Two angular-contact bearings, 12 x 28 x 8 mm, hold a ball screw in a housing. This part clamps their outer rings against the housing's shoulder and takes the screw's thrust toward the motor, up to 537 N. Distances are from the bearing's face toward the motor. The housing has an M32 x 1 thread, tapped from 9 mm to 1.4 mm but complete only from 9 mm to 4.7 mm; the rest is for the tap's lead. On the shaft a lock nut, 17 mm across flats and 6.5 mm long, turns against the inner ring and must not be touched. A coupling turns from 11 mm onward, but is off while the bearings are fitted. The clamping must be adjustable by feel and then stay put with threadlocker. 50 a year.

A threaded ring clamps evenly all round and can be set by feel, which a screwed-on cover with a fixed gap can't. It is turned from free-cutting steel bar in one clamping, so that thread and clamping face run true to each other.

The ring is 9 mm long and stays 2 mm clear of the coupling. Its M32 x 1 thread is 4.3 mm long. The housing's thread stops short of the bearing, so a plain nose 4 mm long and 27.6 mm in diameter reaches the last stretch and presses on the 28 mm outer ring only. The bore of 22 mm clears the lock nut, which measures 19.6 mm over its corners. At 537 N the nose bears with 537 / 218 = 2.5 MPa. Two blind 2.5 mm holes in the motor-side face take a pin spanner, as there is no room for a hexagon.

CAD program (CadQuery, mm):

```python
"""Large bearing ring. Its motor-side face is on z = 0, and its nose meets the bearing at z = 9."""

import cadquery as cq

RING_L = 9
RING_NOSE = 4
RING_PLAY = 0.4
RING_LEAD_IN = 0.7
PIN_HOLE = 2.5

bearing = (12, 28, 8)  # bore, outside, width

thread, bore, pins = 32, 22, 26.4
nose = (bearing[1] - RING_PLAY) / 2
ring = (
    cq.Workplane("XZ")
    .polyline([
        (bore / 2, 0),
        (thread / 2, 0),
        (thread / 2, RING_L - RING_NOSE - RING_LEAD_IN),
        (thread / 2 - RING_LEAD_IN, RING_L - RING_NOSE),
        (nose, RING_L - RING_NOSE),
        (nose, RING_L),
        (bore / 2, RING_L),
    ])
    .close()
    .revolve(360, (0, 0), (0, 1))
)

# for a pin spanner
hole = (
    cq.Workplane("XZ")
    .polyline([(0, 0), (PIN_HOLE / 2, 0), (PIN_HOLE / 2, 3), (0, 3 + 0.3 * PIN_HOLE)])
    .close()
    .revolve(360, (0, 0), (0, 1))
)
for x in (-pins / 2, pins / 2):
    ring = ring.cut(hole.translate((x, 0, 0)))

result = ring
```
